- Backbone of a roughness tester's tracing unit; 1,500 a year.
- Datum, mm: x from its front face, y from mid-plane, z from the work.
- Case inside: 20 wide, z 1.5–25.5; M2 at x 10, y 7.2 and x 103.5, y 4.8.
- Two hook pins hold the unit through the case's top, at y 0: ⌀5 heads down to z 24.8, which slide from x 17.5 to 23 and from x 93.5 to 99.
- End plates at x 0 and 109: M2 at y ±7.6, z 4 and 23.
- Feed screw at z 20: ⌀7 bearings at x 0.8–3.8, behind a wave washer, and 36.2–39.2, the second flanged in front; thrust 60 N rearward.
- Shafts ⌀2.97 at z 8: y −7.4, full length; y 7.4, x 69–108.9.
- Pickup holder, 9.8 wide, travels under the screw.
- Its slide runs on the shafts and stops against this part's walls at x 4.5 and 37. The slide's pad and plate grip the second shaft and sweep x 72.8–102.5, out to y 9.4.
- Motor bracket on y 6.5 and on a ledge at z 14.8: M1.6 at x 61, z 16.6 and 23.4.
- Circuit board on y −6.3: M1.6 at x 42.2 and 102.2, z 23.
- Lift plate under z 4.3: M1.6 at x 57 and 62.5, y 7.4.
- Rear: M8 socket, z 17.5; latch tooth, z 4.6–10.6; M3 at y ±7.5, z 12.5.
- Four thin leads pass behind the motor, through a ⌀2.2 rubber bush at x 70–74, z 13.8, and a ⌀4 grommet at x 98, z 22.6.

Bearings, shafts and motor must line up, so one piece carries them all. I mill it from 6061, which is light and cuts fast. The block is 109 x 19.6 x 23.6 mm, leaving 0.2 mm beside each case wall.

The main bays open to one side, with 3.1 mm corners for a 6 mm cutter. What remains: end walls of at least 4.5 mm, but only 1.5 mm behind the latch tooth's pocket and 2.2 mm behind the lower edge of the socket nut's recess, a back wall and a cross wall at x 37–44. The flanged bearing leans on that cross wall, which takes the 60 N. Its seat is 0.01 mm tight; the front seat is ⌀7.00, so that bearing can slide. The shaft holes are ⌀3.00, which leaves room for adhesive.

The leads lie in a groove 2 mm wide and 1.7 mm deep in the back, which the case covers; its mouth is 2.4 mm deep for the bush. They come inside through a ⌀4 hole. The bracket's screw heads are sunk 1.7 mm so that the case can slide over them.

CAD program (FreeCAD, mm):

```python
"""Drive frame, on the brief's datum: u stands for x, and the near side is -y."""

import math
import FreeCAD as App
import Part
from FreeCAD import Vector

MOUNT_THREAD = 3
DRIVE_L = 115
DRIVE_W = 23
DRIVE_H = 27
PLATE_T = 3
CASE_STEP = 0.5
CASE_WALL = 1
FRAME_PLAY = 0.2
FRAME_L = DRIVE_L - 2 * PLATE_T
CASE_INSET = CASE_STEP + CASE_WALL
FRAME_HALF, FRAME_Z = DRIVE_W / 2 - CASE_INSET - FRAME_PLAY, (CASE_INSET + 2 * FRAME_PLAY, DRIVE_H - CASE_INSET)
ROOF_SCREWS = [(10, 7.2), (103.5, 4.8)]
ROOF_THREAD = 4.4
END_WALL, MID_WALL, MID_Z = 4.5, (37, 44), 14.8  # cross walls of the frame
AISLE_HALF, SPINE_Y, SPINE_Z = 5.1, 6.5, 4.3  # the pickup's aisle, and the frame's side wall
BAY_R, MOTOR_BAY_U, LIFT_SEAT_U, FRAME_EDGE = 3.1, 55.5, 50, 0.4  # its pockets and long edges
END_SCREW_Y = 7.6
END_SCREW_ZS = (4, 23)
END_SCREW_D = 2
PICKUP_Z = 8  # axis of barrel and guide shafts
MOUTH_RISE = 2
STAND_PITCH = 15
STAND_Z = 12.5
SHAFT_D = 3
SHAFT_Y = 7.4
SECOND_U = 69
POST_U = 72.5
FEED_Z = 20
BEARING_D = 7
BRACKET_U = 59
BRACKET_T = 4
BRACKET_SCREW_Z = 3.4
HEAD_SINK = 1.7
HEAD_ROOM = 3.5
BUSH_SEAT = 2
LIFT_SCREWS = (57, 62.5)
STRIP_Y = -6.3
STRIP_SCREWS = [(42.2, 23), (102.2, 23)]  # u and z
DUCT_U, DUCT_Z, DUCT_DEEP = (69.5, 98), (MID_Z - BUSH_SEAT / 2, 22.6), 1.7  # duct of the pickup's leads in the frame's back, from its turn to its hole; the case covers it
DUCT_HOLE = 4
ANCHOR_DEEP = 2.4
LUG_U, LUG_DIP = 100.2, 1.2  # rear seat of the drive board; its top edge makes way for a hook pin's head
DOCK_Z = 17.5
SOCKET_ROOM = 8.5
NUT_ROOM = 12
NUT_ROOM_DEEP = 2.3
KEYHOLE_D = 6.2
LATCH_W, LATCH_Z, LATCH_R = 9.6, (6.2, 10.6), 1.1  # its window in the rear plate
TOOTH_ROOM, TOOTH_ROOM_Z = 3, (4.6, LATCH_Z[1])  # pocket of the frame behind it
TIGHT = 0.01
COARSE = {1.6: 0.35, 2: 0.4, 2.5: 0.45, 3: 0.5}  # ISO 261 pitches
FINE, FINE_CLEAR, FINE_DEEP = 1.6, 1.8, 4  # M1.6, its clearance hole and the depth of its blind threads
X, Y, Z = Vector(1, 0, 0), Vector(0, 1, 0), Vector(0, 0, 1)


def tan(degrees):
    return math.tan(math.radians(degrees))


def both(half):
    return -half, half


def block(x, y, z):
    """A box between two limits on each axis."""
    return Part.makeBox(x[1] - x[0], y[1] - y[0], z[1] - z[0], Vector(x[0], y[0], z[0]))


def edges_along(shape, way):
    """The straight edges of a box that run along an axis."""
    return [e for e in shape.Edges if (e.Vertexes[1].Point - e.Vertexes[0].Point).cross(way).Length < 1e-6]


def rod(d, start, way, length):
    return Part.makeCylinder(d / 2, length, Vector(*start), way)


def drilled(d, start, way, depth):
    """A blind hole that ends in the drill's point."""
    point = Part.makeCone(d / 2, 0, d / 2 / tan(59), Vector(*start) + way * depth, way)
    return rod(d, start, way, depth).fuse(point)


def tapped(d, start, way, depth):
    """A blind thread, drilled two pitches deeper."""
    return rod(d, start, way, depth).fuse(drilled(d - COARSE[d], start, way, depth + 2 * COARSE[d]))


def slot(a, b, d, way):
    """A slot of width d between two centres, as deep as the vector way."""
    along = (b - a).normalize() * (d / 2)
    side = way.cross(along).normalize() * (d / 2)
    outline = [
        Part.LineSegment(a + side, b + side),
        Part.Arc(b + side, b + along, b - side),
        Part.LineSegment(b - side, a - side),
        Part.Arc(a - side, a - along, a + side),
    ]
    return Part.Face(Part.Wire([c.toShape() for c in outline])).extrude(way)


END_SCREWS = [(y, z) for y in both(END_SCREW_Y) for z in END_SCREW_ZS]
STAND_SCREWS = [(y, STAND_Z) for y in both(STAND_PITCH / 2)]
BRACKET_SCREWS = [(BRACKET_U + BRACKET_T / 2, FEED_Z + z) for z in both(BRACKET_SCREW_Z)]
REAR_WALL, END_THREAD, SECOND_FLOOR, ARCH_W = FRAME_L - END_WALL, END_WALL + 1, SECOND_U - 0.8, 2 * AISLE_HALF
UNDER, OVER = FRAME_Z[0] - 4, FRAME_Z[1] + 4
BAYS = {  # limits on u, z and y
    "aisle of the pickup": ((END_WALL, REAR_WALL), (UNDER, MID_Z), (STRIP_Y, AISLE_HALF)),
    "bay of the nut": ((END_WALL, MID_WALL[0]), (PICKUP_Z, OVER), (STRIP_Y, AISLE_HALF)),
    "bay of the coupling": ((MID_WALL[1], LUG_U), (PICKUP_Z, OVER), (STRIP_Y, AISLE_HALF)),
    "way of the rear hook pin": ((LUG_U - 2 * BAY_R, LUG_U + BAY_R), (FRAME_Z[1] - LUG_DIP, OVER + BAY_R), (STRIP_Y, KEYHOLE_D / 2)),
    "seat of the motor bracket": ((MOTOR_BAY_U, LUG_U), (MID_Z, OVER), (AISLE_HALF, SPINE_Y)),
    "window for the pad": ((POST_U, REAR_WALL), (UNDER, MID_Z), (AISLE_HALF, FRAME_HALF + 0.3)),
    "seat of the lift plate": ((LIFT_SEAT_U, POST_U + 2 * BAY_R), (UNDER, SPINE_Z), (AISLE_HALF, FRAME_HALF + 0.3)),
}


def latch_room():
    room = block((FRAME_L - TOOTH_ROOM, FRAME_L), both(LATCH_W / 2), TOOTH_ROOM_Z)
    return room.makeFillet(LATCH_R, edges_along(room, X))


def bay(u, z, y):
    """A pocket milled into the frame from the near side."""
    pocket = block(u, y, z)
    return pocket.makeFillet(BAY_R, edges_along(pocket, Y))


def lead_duct():
    """What the duct, the bush's seat and the hole take out of the frame's back."""
    (turn, hole), (low, high) = DUCT_U, DUCT_Z
    start, middle = POST_U + BAY_R + BUSH_SEAT, (low + high) / 2
    half, bend = BUSH_SEAT / 2, (high - low) / 2
    floor = FRAME_HALF - DUCT_DEEP

    def at(u, z):
        return Vector(u, floor, z)

    # forward out of the pad's window, up round a half turn, and rearward to its hole
    outline = [
        Part.LineSegment(at(start, low - half), at(turn, low - half)),
        Part.Arc(at(turn, low - half), at(turn - bend - half, middle), at(turn, high + half)),
        Part.LineSegment(at(turn, high + half), at(hole, high + half)),
        Part.LineSegment(at(hole, high + half), at(hole, high - half)),
        Part.LineSegment(at(hole, high - half), at(turn, high - half)),
        Part.Arc(at(turn, high - half), at(turn - bend + half, middle), at(turn, low + half)),
        Part.LineSegment(at(turn, low + half), at(start, low + half)),
        Part.LineSegment(at(start, low + half), at(start, low - half)),
    ]
    duct = Part.Face(Part.Wire([c.toShape() for c in outline])).extrude(Y * (2 * DUCT_DEEP))
    seat = slot(at(turn, low), at(start, low), BUSH_SEAT, Y * (DUCT_DEEP - ANCHOR_DEEP))
    return [duct, seat, rod(DUCT_HOLE, (hole, SPINE_Y, high), Y, FRAME_HALF - SPINE_Y)]


frame = block((0, FRAME_L), both(FRAME_HALF), FRAME_Z)
frame = frame.makeChamfer(FRAME_EDGE, edges_along(frame, X))

cuts = [block((END_WALL, REAR_WALL), (-FRAME_HALF, STRIP_Y), FRAME_Z)]  # seats of the drive board
cuts += [bay(*limits) for limits in BAYS.values()]
mouth = PICKUP_Z + MOUTH_RISE
cuts += [
    slot(Vector(0, 0, -mouth), Vector(0, 0, mouth), ARCH_W, X * END_WALL),
    rod(BEARING_D - TIGHT, (0, 0, FEED_Z), X, MID_WALL[1]),  # tight seat of the rear bearing
    rod(BEARING_D, (0, 0, FEED_Z), X, END_WALL),  # H7: the front bearing slides under its wave washer
    rod(SHAFT_D, (0, -SHAFT_Y, PICKUP_Z), X, FRAME_L),
    rod(SHAFT_D, (SECOND_FLOOR, SHAFT_Y, PICKUP_Z), X, FRAME_L),
    rod(SOCKET_ROOM, (LUG_U, 0, DOCK_Z), X, FRAME_L),
    rod(NUT_ROOM, (FRAME_L, 0, DOCK_Z), -X, NUT_ROOM_DEEP),
    latch_room(),
]
for y, z in STAND_SCREWS:
    cuts.append(rod(MOUNT_THREAD, (FRAME_L, y, z), -X, END_THREAD + 0.5))
for y, z in END_SCREWS:
    cuts.append(tapped(END_SCREW_D, (0, y, z), X, END_THREAD))
    cuts.append(tapped(END_SCREW_D, (FRAME_L, y, z), -X, END_THREAD))
for u, y in ROOF_SCREWS:
    cuts.append(tapped(END_SCREW_D, (u, y, FRAME_Z[1]), -Z, ROOF_THREAD))
for u, z in STRIP_SCREWS:
    cuts.append(tapped(FINE, (u, STRIP_Y, z), Y, FINE_DEEP))
for u in LIFT_SCREWS:
    cuts.append(tapped(FINE, (u, SHAFT_Y, SPINE_Z), Z, FINE_DEEP))
# sinks the heads of the motor bracket's screws
u, z = BRACKET_SCREWS[1]
cuts.append(slot(
    Vector(u, FRAME_HALF, z - 2 * BRACKET_SCREW_Z),
    Vector(u, FRAME_HALF, z + 2 * BRACKET_SCREW_Z),
    HEAD_ROOM,
    Y * -HEAD_SINK,
))
for u, z in BRACKET_SCREWS:
    cuts.append(rod(FINE_CLEAR, (u, SPINE_Y, z), Y, FRAME_HALF))
cuts += lead_duct()

for tool in cuts:
    frame = frame.cut(tool)

result = frame.removeSplitter()
Part.show(result)
```
